This is the outer cover of a mains-powered benchtop gel imager, 1,500 a year. It covers a steel chassis 310 mm wide with its top at 340 mm, which bears the lifting and keeps out the light, and stays within 400 x 400 mm. Heights are from the bench, depths from the chassis's front face. That face has M4 nuts at ±125 x 32 and ±100 x 139 mm; two upright steel angles meet the cover's side walls 272 to 312 mm back. A drawer front 304 mm wide, from 17 to 159.5 mm high, closes into it. Behind the drawer front sits a plastic throat, held by M4 screws that pass through the cover into those nuts; its spigot, 281 mm wide and from 37 to 133 mm high, reaches into the cover. The cover carries a 228 x 190 x 1.5 mm touch glass, centred 253 mm up and leaning back 30°, with a 210 x 166 mm display behind. On the right go a 12 mm power switch and a 15 x 7.5 mm USB socket, pushed with up to 35 N. A top panel lies on the roof. A rear cover laps 8 mm inside the rear edge, and the side walls of a base rise behind the lower edges. Users wipe it with 70% ethanol and dilute bleach.

Mains inside calls for a flame-retardant housing, and 1,500 a year of a shape with this many seats suits injection moulding, so it is PC-ABS V0 with mostly 3.7 mm walls. White plastic of that thickness passes some light, which is acceptable because the steel does the sealing.

The cavity half leaves to the front, so drawer mouth, glass rebate and display window all open that way. Only the top panel's seat, the port holes and the lower edges need side cores. The rebate is 1.5 mm deep, which sets the glass flush, with 0.4 mm at each side. The sprue stands on the ledge under the glass; the 6 mm hole left by drilling it out is then covered.

A 3.5 mm flange inside the mouth takes the four M4 screws in 5 mm holes. The drawer front has at least 1.5 mm of air all round. Switch and socket sit in a recess in the right side, so neither stands out, and a plug's push lands on solid wall round the socket.

The model, in CadQuery:

```python
"""Shell. x runs across from the middle, y to the rear and z up from the bench; the chassis's front face is y = 42.5."""

from math import cos, radians, sin, tan
import cadquery as cq

WALL, SHELL_WALL, REVEAL_WALL, EDGE, DRAFT = 3, 3.7, 2.2, 8, 1
CHIN, SLOPE, BROW = (2, 166.5), 60, 200.5  # the display's face rises from the chin to the brow
SHELL_PROFILE = ((20, 6.5, 0), (500, 0, 0), (500, 355, 0), (185, 349.5, 900), (CHIN[0] + BROW * cos(radians(SLOPE)), CHIN[1] + BROW * sin(radians(SLOPE)), 0), (*CHIN, 0))
SIDE_FACET = ((180, 330, 25), (1, -0.012, 0.018))  # a point on it and its outward normal
SHELL_FACETS = (SIDE_FACET, ((132, 4.5, 171), (1, -0.55, 0.365)), ((153, 22, 0), (1, -0.92, 0)), ((165, 420, 353.5), (1, -0.03, 0.4)))
SHELL_TRIM = ((-20, -25, 0), (11, -25, 0), (60, 31, 15), (328, 15, 8), (335, 107, 60), (414, 200, 40), (417, 330, 30), (409, 380, 0), (-20, 380, 0))
TOP, TOP_REBATE, HATCH = ((119, 105.5, 6), (153, 178, 120), (159, 408, 14)), 1.5, ((100, 135, 20), (60, 330, 20))
RECESS, RECESS_X, RECESS_DRAFT, RECESS_BLEND = ((71, 2, 0), (101, -31, 6), (162, -31, 6), (189, 2, 0)), 133, 12, 2
KEY_AT = (142, -17)
KEY_D = 10
USB_AT = (117, -18)
USB_BODY = (15, 7.5)
GLASS = (228, 190)
GLASS_T = 1.5
GLASS_AT = 100.5
LCD = (210, 166, 9)
SPRUE_AT, SPRUE_D = (0, 10.3, -GLASS_T), 6  # the shell's sprue is drilled out under the glass
MOUTH = ((152, 17, 12), (152, 115, 22), (118, 159.5, 12))
THROAT_Y = 36
FLANGE_Y = 39
FLANGE_BACK = 42.5
APERTURE = ((137.5, 40, 4), (137.5, 114.5, 4), (125.5, 130, 4))  # the throat's opening; its upper corners follow the mouth's


def front(y):
    """The plane at y that faces the user: u is x, v is z."""
    return cq.Plane.named("XZ", (0, y, 0))


def level(z):
    return cq.Plane.named("XY", (0, 0, z))


def lifted(plane, lift):
    """The plane moved along its normal."""
    return cq.Plane(plane.toWorldCoords((0, 0, lift)), plane.xDir, plane.zDir)


def both(*points):
    return [(side * u, v) for side in (1, -1) for u, v in points]


DISPLAY = cq.Plane((0, *CHIN), (1, 0, 0), (0, -sin(radians(SLOPE)), cos(radians(SLOPE))))
PORT = cq.Plane(
    cq.Location((RECESS_X, *CHIN))
    * cq.Location((0, 0, 0), (0, 1, 0), -2.5)
    * cq.Location((0, 0, 0), (0, 0, 1), -DRAFT)
    * cq.Location(cq.Plane((0, 0, 0), DISPLAY.yDir, (1, 0, 0)))
)
THROAT_SCREWS = both((125, 32), (100, 139))


def outline(points, half=False, grow=0):
    points = [*points, *((-u, v, r) for u, v, r in points[::-1] if half)]
    face = cq.Face.makeFromWires(cq.Wire.makePolygon([cq.Vector(u, v, 0) for u, v, _ in points], close=True))
    for u, v, r in points:
        if r:
            corner = min(face.Vertices(), key=lambda p: (p.Center() - cq.Vector(u, v, 0)).Length)
            face = face.fillet2D(r, [corner])
    if grow:
        face = cq.Face.makeFromWires(face.outerWire().offset2D(grow, "intersection")[0])
    return face


def rectangle(size, radius, grow=0, v=0):
    a, b = size[0] / 2 + grow, size[1] / 2 + grow
    return outline([(-a, v - b, radius), (a, v - b, radius), (a, v + b, radius), (-a, v + b, radius)])


def prism(plane, shape, depth, draft=0, way=None):
    """The shape drawn on the plane and extruded; it narrows by draft degrees."""
    direction = cq.Vector(way) if way else plane.zDir
    return cq.Workplane(obj=cq.Solid.extrudeLinear(shape.moved(cq.Location(plane)), direction * depth, draft))


def across(points, grow=0):
    """A (y, z) outline extruded right across the product."""
    return prism(cq.Plane.named("YZ", (-250, 0, 0)), outline(points, grow=grow), 500)


def faceted(profile, facets, inset=0):
    """A side profile cut by mirrored facets, all edges rounded; inset gives the faces that lie so far inside it."""
    core = across(profile, -EDGE)
    for (x, y, z), (a, b, c) in facets:
        for side in (1, -1):
            facet = cq.Plane((side * x, y, z), (-b, side * a, 0), (side * a, b, c))
            core = core.cut(cq.Workplane(lifted(facet, -EDGE)).rect(2000, 2000).extrude(1000))
    core = core.solids()
    return core.union(core.shell(EDGE - inset), clean=False)


def shell_body(inset=0):
    return faceted(SHELL_PROFILE, SHELL_FACETS, inset)


def reveal(grow=0):
    """The room in front of the shell's flange, which takes the throat and the drawer front."""
    return prism(front(FLANGE_BACK if grow else FLANGE_Y), outline(MOUTH, True, 1.5 + grow), 50, -DRAFT)


def recess(grow=0):
    """A scoop that widens toward the side; its outline's two sharp corners lie in the air, in front of the display's face."""
    floor, mouth = (
        outline(RECESS, grow=grow + depth * tan(radians(RECESS_DRAFT))).outerWire().moved(cq.Location(lifted(PORT, depth - grow)))
        for depth in (0, 45)
    )
    return (
        cq.Workplane(obj=cq.Solid.makeLoft([floor, mouth], True))
        .faces("<X")
        .edges()
        .filter(lambda e: PORT.toLocalCoords(e.Center()).y < 0)
        .fillet(RECESS_BLEND + grow)
    )


def top_rebate():
    return prism(level(320), outline(TOP, True), 70).cut(shell_body(TOP_REBATE))


def top_opening():
    return prism(level(320), outline(HATCH, True), 70).cut(shell_body(SHELL_WALL))


def port_holes():
    """Drawn along x, the way that their side cores leave."""
    key, usb = (PORT.toWorldCoords((*at, -SHELL_WALL / 2)) - cq.Vector(SHELL_WALL, 0, 0) for at in (KEY_AT, USB_AT))
    radius = (KEY_D + 2.3) / 2
    return [
        cq.Workplane(obj=cq.Solid.makeCone(radius, radius + 90 * sin(radians(0.5)), 90, key, cq.Vector(1, 0, 0))),
        prism(cq.Plane(usb, DISPLAY.yDir, (1, 0, 0)), rectangle(USB_BODY, 0.5, 0.2), 90, -0.5),
    ]


def display_seat():
    """The cover glass's rebate and the window behind it, both open toward the front."""
    return [prism(lifted(DISPLAY, -depth), rectangle((size[0], size[1] + rise), radius, 0.4, v=GLASS_AT + rise / 2), 12, way=(0, -1, 0))
            for size, radius, depth, rise in ((GLASS, 5.4, GLASS_T, 1), (LCD, 2, SHELL_WALL + 0.5, 2))]


def throat_holes():
    return cq.Workplane(front(THROAT_Y - 1)).pushPoints(THROAT_SCREWS).circle(5 / 2).extrude(-9)


def shell_room():
    return shell_body(SHELL_WALL).cut(reveal(REVEAL_WALL)).cut(recess(SHELL_WALL))


def moulded_shell():
    body, scoop = shell_body(), recess()
    skins = [body.shells().val(), scoop.shells().val()]

    def on_rim(edge):
        """Whether the edge is where the recess breaks through the body's skin."""
        middle = cq.Vertex.makeVertex(*edge.positionAt(0.5).toTuple())
        return all(skin.distance(middle) < 0.01 for skin in skins)

    shell = body.cut(scoop).edges().filter(on_rim).fillet(RECESS_BLEND)
    shell = shell.cut(shell_room()).intersect(across(SHELL_TRIM))
    for tool in (reveal(), top_rebate(), top_opening(), *display_seat(), *port_holes(), throat_holes()):
        shell = shell.cut(tool)
    return shell.cut(prism(front(FLANGE_BACK), outline(APERTURE, True, WALL + 0.4), 5, -DRAFT))


sprue = cq.Workplane("XZ", origin=DISPLAY.toWorldCoords(SPRUE_AT).toTuple()).workplane(offset=3).circle(SPRUE_D / 2).extrude(-10)
result = moulded_shell().cut(sprue)
```
